A small screw actuator lifts a brush unit on an outdoor sweeper. Its fixed end needs a pivot that stands out from the frame's side plate. The plate is 3 mm thick, with a 12.2 mm hole ready for the pivot.

The actuator's eye is 16 mm wide with a 10 mm bore, and the middle of its width must run 32 mm from the plate's outer face. It swings a few degrees at each lift and needs a little side play. The actuator gives 500 N, and 590 N at its current limit, square to the pivot's axis.

The pivot stays on the frame for life, but the actuator must come off with a simple tool. Expect rain and grit. We need 400 a year, two for each machine.

I turn it in one piece from S355 bar, which welds well to the plate. A 12 mm spigot, 3 mm long, fills the plate's hole and centres the stud; the end face of the body, flat on the plate, sets it square for welding.

The body is 18 mm thick and ends 23.7 mm from the plate, where it makes a shoulder for the eye. The 9.94 mm pin then offers 16.6 mm to the 16 mm eye, 0.3 mm of play on each side. A groove 8 mm across takes an E clip, so the actuator comes off without a thread to seize.

At 590 N the pin's root sees 590 × 8.3 mm = 4.9 N m, or 51 MPa. If the 12 mm spigot alone carried the moment at the plate, 590 × 32 = 19 N m, it would reach 111 MPa, still under a third of yield.

The pin is masked when the frame is coated. That leaves it bare, and in the rain it would rust fast in the eye and hold the actuator there, so I have it coated with waterproof grease before the actuator goes on, and again each time it comes off. Rain and grit wear the grease away, so the actuator is taken off for this at least once a year; with the E clip that is quick.

The part in build123d (millimetres):

```python
"""Long stud."""

from math import atan2, cos, degrees, radians, sin, tan
from build123d import *

EDGE = 0.5


def polar(centre, radius, angle):
    return centre[0] + radius * cos(radians(angle)), centre[1] + radius * sin(radians(angle))


def heading(a, b):
    return degrees(atan2(b[1] - a[1], b[0] - a[0]))


PLATE = 3
LEVER = 5
FRAME = 230  # half width over the tubes
FLANK = FRAME + PLATE
LEVER_X = 240
END_PLAY = 0.3
LEVER_OUT = LEVER_X + LEVER
EYE_D, EYE_W, STUD_D, STUD_SPIGOT, STUD_SHORT, CLIP_GROOVE = 10, 16, 18, 12, 12, (8, 1.05)
PIN_END = 2.5  # beyond the groove of a clip
EYE_X = LEVER_OUT + STUD_SHORT + EYE_W / 2


def outline(corners, mode=Mode.ADD):
    """A polygon in the open sketch; a corner (x, y, radius) is rounded."""
    points, arcs = [Vector(c[0], c[1]) for c in corners], []
    for k, corner in enumerate(corners):
        p, r = points[k], corner[2] if len(corner) > 2 else 0
        a, b = (points[k - 1] - p).normalized(), (points[(k + 1) % len(points)] - p).normalized()
        half = radians(a.get_angle(b)) / 2
        arcs.append((p + a * (r / tan(half)), p + (a + b).normalized() * (r / sin(half) - r), p + b * (r / tan(half))) if r else (p, None, p))
    edges = [Edge.make_three_point_arc(*arc) for arc in arcs if arc[1] is not None]
    edges += [Edge.make_line(arcs[k - 1][2], arc[0]) for k, arc in enumerate(arcs) if (arcs[k - 1][2] - arc[0]).length > 1e-4]
    add(Face(Wire(edges)), mode=mode)


def turned(corners):
    """A body of revolution about z; a corner (radius, z, chamfer) is broken."""
    points = []
    for k, corner in enumerate(corners):
        near = (corners[k - 1], corners[(k + 1) % len(corners)])
        points += [polar(corner, corner[2], heading(corner, n)) for n in near] if len(corner) > 2 else [corner]
    with BuildSketch(Plane.XZ) as section:
        outline(points)
    revolve(section.sketch, Axis.Z)


def clipped_pin(diameter, seat, grip, groove):
    """The corners of a pin that rises from seat and ends in the groove of a clip."""
    r, top = diameter / 2 - 0.03, seat + grip
    return [(r, seat), (r, top), (groove[0] / 2, top), (groove[0] / 2, top + groove[1]), (r, top + groove[1]), (r, top + groove[1] + PIN_END, EDGE),
            (0, top + groove[1] + PIN_END)]


length = EYE_X - EYE_W / 2 - FLANK
spigot = PLATE

with BuildPart() as part:
    turned([(0, -spigot), (STUD_SPIGOT / 2, -spigot, EDGE), (STUD_SPIGOT / 2, 0), (STUD_D / 2, 0), (STUD_D / 2, length - END_PLAY, EDGE),
            *clipped_pin(EYE_D, length - END_PLAY, EYE_W + 2 * END_PLAY, CLIP_GROOVE)])  # the pin is masked from the frame's coating, and greased

result = part.part
```
